This cover closes a track segment's electronics chamber from below against water jets and carries its circuit boards, with the machine's base plate at height 0 beneath it. It seals at height 21.5 mm; with x from the arc's centre along the middle, the lowest board rests at height 31 mm on M3 screws at x = 111.5, y = ±25 mm and x = 168, y = ±57 mm, its capacitors hang down to height 5 mm between x = 160 and 190 mm and up to 25 mm to each side, and a 16 × 12 mm pad, 2 mm thick, takes heat from it at x = 140 mm. Four countersunk M3 screws hold the cover to the segment's housing from below, at x = 99.5, y = ±36.2 mm and x = 180.1, y = ±69.6 mm, and two 3 mm dowels that stand 3 mm out of the housing at x = 195.8, y = ±51.3 mm place it. At each end of the 45° arc an insulating bar rests at height 26 mm, with M3 screws between three 6 mm spigots that pass down through the cover at 20 mm pitch, each with an O-ring of 1.5 mm cord under a 10.4 mm shoulder 7.5 mm below the bar, the middle one 146 mm along the end plane and 13 mm in; 3,000 covers are needed a year.

Posts, a deep pocket and a heat path are wanted in one piece, 3,000 times a year. Die-cast A380 gives all three and conducts heat.

The cover is a shallow pan with a 3 mm floor and a 6 mm rim. Under the capacitors and the pad a belly goes down, to 0.5 mm above the base plate, with another 3 mm floor. Tapered posts rise from the pan to 31 mm for the board and to 26 mm for the bars, tapped M3.

A pedestal stands in the belly under the warm part of the board. Its seat leaves 1.6 mm for the 2 mm pad, which is thus squeezed by a fifth. It is cored from below to 3 mm under the seat, to avoid a thick lump in the casting.

Round each spigot a milled seat 1.15 mm deep squeezes the O-ring by 23 %. The rim is milled too, and a groove in it takes the chamber's gasket.

The model, in FreeCAD:

```python
"""Bottom cover."""

import FreeCAD as App
import Part
from FreeCAD import Vector
from math import acos, atan2, cos, degrees, hypot, radians, sin, sqrt, tan

SIDES = (1, -1)
HALF = 22.5  # eight segments close a circle
LEAD_IN = 0.3  # chamfer on every locating hole
DOWEL_PLAY, DOWEL_ROOM = 0.03, 0.7  # the reamed holes are this much wider and deeper than the dowels need; retaining compound holds the dowels in the housing only, and the cover slips over them
COVER_GAP = 0.4
FOOT_R = 212
REAR_X = 94.7
FLOOR_Z = 21.5
WALL, CHAMBER_R, CHAMBER_FILLET = 6, 206, 3.5  # electronics chamber
BLOCK_U, BLOCK_W, BLOCK_FILLET = 192, 45, 16  # solid corners behind the end recesses
COLUMN_R, COLUMN_A, COLUMN_FOOT_R = 213.5, 13.6, 6
RECESS_U = 197.3
RECESS_W = 22  # depth of the end recess
LOW_DOWEL_AT = (200.5, 27.5)
LOW_DOWEL_OUT = 3
EDGE_DRAFT, CORE_DRAFT = 1.2, 3  # flange edges lean out of the die
SCREW_W = 4.6
SCREW_REAR_U = 105.8
SCREW_LOW_U = 193
SINK_D = 7.2
REAR_RELIEF_R, LOW_RELIEF_R = 10.5, 7.5  # the chamber's wall swells round the screws
GROOVE_OUT = 2.7
GROOVE_W = 2.6
GROOVE_DEPTH = 1.5
UNDER_Z, PAN_Z, BELLY_Z, LOW_GAP = 15.5, 18.5, 0.5, 0.5
BELLY = ((95.6, 20.8), (103.8, 20.4), (119.4, 15), (193.4, 45.3), (201, 30))  # half the outline
BELLY_WALL, BELLY_ROOM = 3, ((102, 18.2), (119.4, 12), (191.5, 41.5), (198, 29.5))
PEDESTAL_X = 140
PEDESTAL_SIZE = (22, 18)
THERMAL_SIZE = (16, 12)
THERMAL_GAP = 1.6
THERMAL_SEAT = 0.8
PIN_AT = (146, 13)
PIN_PITCH = 20
SPIGOT_D = 6
BAR_Z = 26
ORING_SEAT = (9.7, 1.15)
POWER_BOARD_Z = 31
POSTS = [(x, s * y) for x, y in ((111.5, 25), (168, 57)) for s in SIDES]
SMALL_DOWEL_HOLE = 3 + DOWEL_PLAY
DOWN = Vector(0, 0, -1)


def polar(r, a):
    return r * cos(radians(a)), r * sin(radians(a))


def at_end(u, w, side=1):
    c, s = polar(1, HALF)
    return u * c + w * s, side * (u * s - w * c)


COLUMN = polar(COLUMN_R, COLUMN_A)
REAR_SCREWS = [at_end(SCREW_REAR_U, SCREW_W, s) for s in SIDES]
LOW_SCREWS = [*[at_end(SCREW_LOW_U, SCREW_W, s) for s in SIDES], *REAR_SCREWS]
LOW_DOWELS = [at_end(*LOW_DOWEL_AT, s) for s in SIDES]
PINS = [at_end(PIN_AT[0] + k * PIN_PITCH, PIN_AT[1], s) for s in SIDES for k in (1, 0, -1)]
BAR_SCREWS = [at_end(PIN_AT[0] + k * PIN_PITCH / 2, PIN_AT[1], s) for s in SIDES for k in SIDES]
POST_TAP = (3, 7, 8)
PITCH = {2.5: 0.45, 3: 0.5, 4: 0.7, 5: 0.8, 6: 1}


def touching(r, spot, reach, side):
    """The place at radius r round the origin that is at reach from a spot, on one side of it."""
    d = hypot(*spot)
    turn = acos((r**2 + d**2 - reach**2) / (2 * r * d))
    return polar(r, degrees(atan2(spot[1], spot[0]) + side * turn))


def both_sides(half):
    return half + [(x, -y, r) for x, y, r in half[::-1]]


def belt(discs, z, grow=0):
    """A wire laid anticlockwise round discs (x, y, r); r is negative in hollows and 0 at sharp corners."""
    discs = [(Vector(x, y, z), r + grow) for x, y, r in discs]
    following = discs[1:] + discs[:1]
    normals = []
    for (a, r), (b, q) in zip(discs, following):
        along = b - a
        k = (r - q) / along.Length
        along.normalize()
        lean = sqrt(1 - k**2) if abs(k) < 1 - 1e-9 else 0  # 0 where the discs touch
        normals.append(along * k + Vector(along.y, -along.x, 0) * lean)
    edges = []
    for i, ((a, r), (b, q)) in enumerate(zip(discs, following)):
        n, m = normals[i - 1], normals[i]
        end, start = a + m * r, b + m * q
        if r:
            middle = n + m
            edges.append(Part.Arc(a + n * r, a + middle * (r / middle.Length), end).toShape())
        if (start - end).Length > 1e-6:
            edges.append(Part.LineSegment(end, start).toShape())
    return Part.Wire(edges)


def prism(discs, z, height, grow=0):
    return Part.Face(belt(discs, z, grow)).extrude(Vector(0, 0, height))


def tapered(discs, z, height, taper):
    """A prism that narrows away from z."""
    narrowing = abs(height) * tan(radians(taper))
    return Part.makeLoft([belt(discs, z), belt(discs, z + height, -narrowing)], True, True)


def rounded_rectangle(length, width, r):
    """The corners of a rectangle round the pedestal's axis."""
    x, y = length / 2 - r, width / 2 - r
    return [(PEDESTAL_X + i * x, j * y, r) for i, j in ((-1, -1), (1, -1), (1, 1), (-1, 1))]


def opening():
    """The electronics chamber's outline."""
    f = CHAMBER_FILLET
    block = at_end(BLOCK_U + BLOCK_FILLET, BLOCK_W - BLOCK_FILLET)
    low, rear = LOW_RELIEF_R + f, REAR_RELIEF_R + f
    w = WALL + f
    x = REAR_X + WALL + f
    screw_x, screw_y = REAR_SCREWS[0]
    half = [
        (*touching(CHAMBER_R - f, block, BLOCK_FILLET + f, -1), f),
        (*block, -BLOCK_FILLET),
        (*at_end(BLOCK_U - f, SCREW_W + sqrt(low**2 - (SCREW_LOW_U - BLOCK_U + f)**2)), f),
        (*LOW_SCREWS[0], -LOW_RELIEF_R),
        (*at_end(SCREW_LOW_U - sqrt(low**2 - (w - SCREW_W)**2), w), f),
        (*at_end(SCREW_REAR_U + sqrt(rear**2 - (w - SCREW_W)**2), w), f),
        (screw_x, screw_y, -REAR_RELIEF_R),
        (x, screw_y - sqrt(rear**2 - (x - screw_x)**2), f),
    ]
    return [(0, 0, CHAMBER_R)] + both_sides(half)


def blind_tap(size, thread, depth):
    """A tapped hole from z = 0 down, at the major diameter as far as the thread goes."""
    core = (size - PITCH[size]) / 2
    return Part.makeCylinder(size / 2, thread, Vector(0, 0, 0), DOWN).multiFuse([
        Part.makeCylinder(core, depth, Vector(0, 0, 0), DOWN),
        Part.makeCone(core, 0, core * tan(radians(20)), Vector(0, 0, -depth), DOWN),
    ])


def locating_hole(d, depth):
    """A plain hole from z = 0 down, with its lead-in."""
    hole = Part.makeCylinder(d / 2, depth, Vector(0, 0, 0), DOWN)
    return hole.fuse(Part.makeCone(d / 2 + LEAD_IN, d / 2, LEAD_IN, Vector(0, 0, 0), DOWN))


def edges_at(shape, z):
    """The level edges at height z."""
    return [e for e in shape.Edges
            if abs(e.CenterOfMass.z - z) < 0.01 and all(abs(v.Z - z) < 0.01 for v in e.Vertexes)]


def belly_plan(half, rear_radius):
    points = [Vector(x, -y, 0) for x, y in half] + [Vector(x, y, 0) for x, y in half[::-1]]
    radii = [rear_radius] + [8] * (len(points) - 2) + [rear_radius]
    discs = []
    for i, (p, r) in enumerate(zip(points, radii)):
        back, ahead = points[i - 1] - p, points[(i + 1) % len(points)] - p
        back.normalize()
        ahead.normalize()
        turn = ahead.cross(back).z
        c = p + (back + ahead) * (r / abs(turn))
        discs.append((c.x, c.y, r if turn > 0 else -r))
    return discs


def flange_corners(lean=0):
    """The sharp corners at one end of the flange, with its edges moved in by lean."""
    inset, side = COVER_GAP + lean, RECESS_W + lean
    return [
        at_end(sqrt((FOOT_R - LOW_GAP - lean)**2 - side**2), side),
        at_end(RECESS_U + LOW_GAP - lean, inset),
        at_end((REAR_X + lean - inset * sin(radians(HALF))) / cos(radians(HALF)), inset),
    ]


def bottom_cover_plan(z, lean=0):
    """The cover's outline, clear of the housing's front foot and its two columns."""
    front, foot, r = FOOT_R - LOW_GAP, COLUMN_FOOT_R + LOW_GAP, COLUMN_FOOT_R - LOW_GAP
    tip, recess, rear = flange_corners(lean)
    half = [
        (*touching(front - r, COLUMN, foot + r, -1), r - lean),
        (*COLUMN, -foot - lean),
        (*touching(front - r, COLUMN, foot + r, 1), r - lean),
        (0, 0, front - lean),
        (*tip, 0),
        (*at_end(RECESS_U + LOW_GAP + 1, RECESS_W - 1), -1 - lean),
        (*recess, 0),
        (*rear, 0),
    ]
    return belt([(0, 0, front - lean)] + both_sides(half), z)


def bottom_cover_casting():
    pedestal_z = POWER_BOARD_Z - THERMAL_GAP + THERMAL_SEAT
    lean = (FLOOR_Z - UNDER_Z) * tan(radians(EDGE_DRAFT))
    cover = Part.makeLoft([bottom_cover_plan(FLOOR_Z), bottom_cover_plan(UNDER_Z, lean)], True, True)
    belly = tapered(belly_plan(BELLY, 1.8), UNDER_Z, BELLY_Z - UNDER_Z, CORE_DRAFT)
    cover = cover.fuse(belly).removeSplitter()
    under = next(f for f in cover.Faces if len(f.Wires) == 2 and abs(f.CenterOfMass.z - UNDER_Z) < 0.01)
    cover = cover.makeFillet(0.5, min(under.Wires, key=lambda w: w.BoundBox.DiagonalLength).Edges)

    # inside: the pan, the belly that the capacitors hang in, a cored pedestal and the posts
    cover = cover.cut(tapered(opening(), FLOOR_Z, PAN_Z - FLOOR_Z, 6))
    # the flange's upright corners are rounded like the edge of the pan's floor
    corners = [Vector(x, s * y, (FLOOR_Z + UNDER_Z) / 2) for x, y in flange_corners() for s in SIDES]
    upright = [e for e in cover.Edges if any((e.CenterOfMass - c).Length < 0.3 for c in corners)]
    cover = cover.makeFillet(0.5, edges_at(cover, PAN_Z) + upright)
    floor_z = BELLY_Z + BELLY_WALL
    cover = cover.cut(tapered(belly_plan(BELLY_ROOM, 3), PAN_Z, floor_z - PAN_Z, CORE_DRAFT))
    pedestal = tapered(rounded_rectangle(*PEDESTAL_SIZE, 4.5), floor_z, pedestal_z - floor_z, 2.2)
    cover = cover.fuse(pedestal).removeSplitter()
    cover = cover.makeFillet(1, edges_at(cover, floor_z))
    core = rounded_rectangle(PEDESTAL_SIZE[0] - 5, PEDESTAL_SIZE[1] - 5, 2.5)
    cover = cover.cut(tapered(core, BELLY_Z, pedestal_z - THERMAL_SEAT - BELLY_Z - BELLY_WALL, 2.2))
    seat = rounded_rectangle(THERMAL_SIZE[0] + 0.6, THERMAL_SIZE[1] + 0.6, 2.5)
    cover = cover.cut(prism(seat, pedestal_z, -THERMAL_SEAT))
    posts = [Part.makeCone(3.6, 3, top - PAN_Z, Vector(x, y, PAN_Z))
             for points, top in ((POSTS, POWER_BOARD_Z), (BAR_SCREWS, BAR_Z)) for x, y in points]
    cover = cover.multiFuse(posts).removeSplitter()
    outer, inner = (prism(opening(), FLOOR_Z, -GROOVE_DEPTH, GROOVE_OUT + s * GROOVE_W / 2) for s in SIDES)
    return cover.cut(outer.cut(inner))


cover = bottom_cover_casting()

for x, y in LOW_SCREWS:
    screw = Part.makeCylinder(1.7, FLOOR_Z - UNDER_Z, Vector(x, y, UNDER_Z))
    sink = Part.makeCone(SINK_D / 2, 0, SINK_D / 2, Vector(x, y, UNDER_Z))
    cover = cover.cut(screw.fuse(sink))

hole = blind_tap(*POST_TAP)
for points, top in ((POSTS, POWER_BOARD_Z), (BAR_SCREWS, BAR_Z)):
    for x, y in points:
        cover = cover.cut(hole.translated(Vector(x, y, top)))

dowel_hole = locating_hole(SMALL_DOWEL_HOLE, LOW_DOWEL_OUT + DOWEL_ROOM)
for x, y in LOW_DOWELS:
    cover = cover.cut(dowel_hole.translated(Vector(x, y, FLOOR_Z)))

for x, y in PINS:
    seat = Part.makeCylinder(ORING_SEAT[0] / 2, ORING_SEAT[1], Vector(x, y, PAN_Z), DOWN)
    spigot = Part.makeCylinder(SPIGOT_D / 2 + 0.15, PAN_Z - UNDER_Z, Vector(x, y, PAN_Z), DOWN)
    cover = cover.cut(seat.fuse(spigot))

result = cover
Part.show(result)
```
